Under a naturally cooled resistor, a floor must admit air while stopping a 12 mm finger. Live metal starts 58 mm above it.

Measure height h from the ground, x from mid-length and d from mid-depth.

- End walls: inner faces at x ±240. M6 screws enter from outside at h 50, d -105, 105 and 215; no hand can reach in to hold a nut.
- Front: a cable plate ends at d -143, and a rail passes over at h 66.
- Back: the side panel's inner face is at d 240. Its bottom fold lies at h 45 to 46, from d 229 outward, within x ±235.
- Air arrives through side gaps of 430 cm² in total, which this part must not throttle.
- It carries only its own weight and dust, in damp air up to 50 °C.
- Yearly need: 1,000.

The side gaps should set the air flow, so this floor needs clearly more opening than their 430 cm². I give it 280 slots, 40 x 8 mm, which make 280 x 306 mm² = 857 cm², twice as much. At 8 mm wide they stop the finger.

It is a shallow tray, 480 x 381 mm, in 1 mm galvanised steel, perforated on a turret and folded on a brake. The top face lies at h 64, 2 mm under the rail.

The end flanges go down 25 mm, which brings the screws 14 mm below the top face. Their 8.75 mm holes take pressed-in clinch nuts, so the screws can be driven from outside alone.

The front and back flanges are only 12 mm. They stiffen the perforated sheet and end at h 52, 6 mm above the side panel's fold. Slots stay off the bends, leaving plain margins.

The model, in CadQuery:

```python
"""Inlet screen, drawn upside down: z runs down from the top face at h 64, and y = 0 lies at d 48.5."""

import cadquery as cq

CLINCH_HOLE = {3: 4.25, 6: 8.75}
THIN = 1
CLIP = 5
BODY_W = 530
BODY_D = 480
FLANGE = 25
INSIDE_X = BODY_W / 2 - FLANGE
FLOOR_SCREW_H = 50
FLOOR_HOLE_D = (105, 161, 191, 215)
VENT, VENT_PITCH = (40, 8), (45, 11)  # stops a 12 mm finger
INLET_VENTS = (10, 28)
FLOOR_H, FLOOR_TAB, LIP = 64, 25, 12
FLOOR_EDGE, FLOOR_JOINT = BODY_D / 2 - 1, -143  # cool air enters the terminal space between gland plate and rail
INLET_SPAN, INLET_SCREW_D = (FLOOR_JOINT + 1, FLOOR_EDGE), (-FLOOR_HOLE_D[0], FLOOR_HOLE_D[0], FLOOR_HOLE_D[3])
INLET_W, INLET_MID = INLET_SPAN[1] - INLET_SPAN[0], sum(INLET_SPAN) / 2


def flange(length, leg, t, clip):
    """A bend and its straight leg, rising from a sheet's edge on the x axis."""
    bend = (
        cq.Workplane("XZ")
        .center(0, t / 2)
        .rect(length, t)
        .revolve(90, (0, 1.5 * t), (1, 1.5 * t))
    )
    x, top = length / 2, 2 * t + leg
    straight = (
        cq.Workplane("XZ", origin=(0, 2 * t, 0))
        .polyline([(-x, 2 * t), (x, 2 * t), (x, top - clip), (x - clip, top), (clip - x, top), (-x, top - clip)])
        .close()
        .extrude(t)
    )
    return bend.union(straight)


def tray(length, width, t, ends, sides):
    """A sheet with four flanges and open corners, by its outside sizes."""
    flat_l, flat_w = length - 4 * t, width - 4 * t
    folded = cq.Workplane("XY").box(flat_l, flat_w, t, centered=(True, True, False))
    end = flange(flat_w, ends - 2 * t, t, CLIP).translate((0, flat_l / 2, 0))
    side = flange(flat_l, sides - 2 * t, t, CLIP).translate((0, flat_w / 2, 0))
    for part, angle in ((end, 90), (end, 270), (side, 0), (side, 180)):
        folded = folded.union(part.rotate((0, 0, 0), (0, 0, 1), angle))
    return folded


screw_holes = (
    cq.Workplane("YZ")
    .pushPoints([(d - INLET_MID, FLOOR_H - FLOOR_SCREW_H) for d in INLET_SCREW_D])
    .circle(CLINCH_HOLE[6] / 2)
    .extrude(INSIDE_X, both=True)
)
vents = cq.Workplane("XY").rarray(*VENT_PITCH, *INLET_VENTS).slot2D(*VENT).extrude(THIN)

result = tray(2 * INSIDE_X, INLET_W, THIN, FLOOR_TAB, LIP).cut(screw_holes).cut(vents)
```
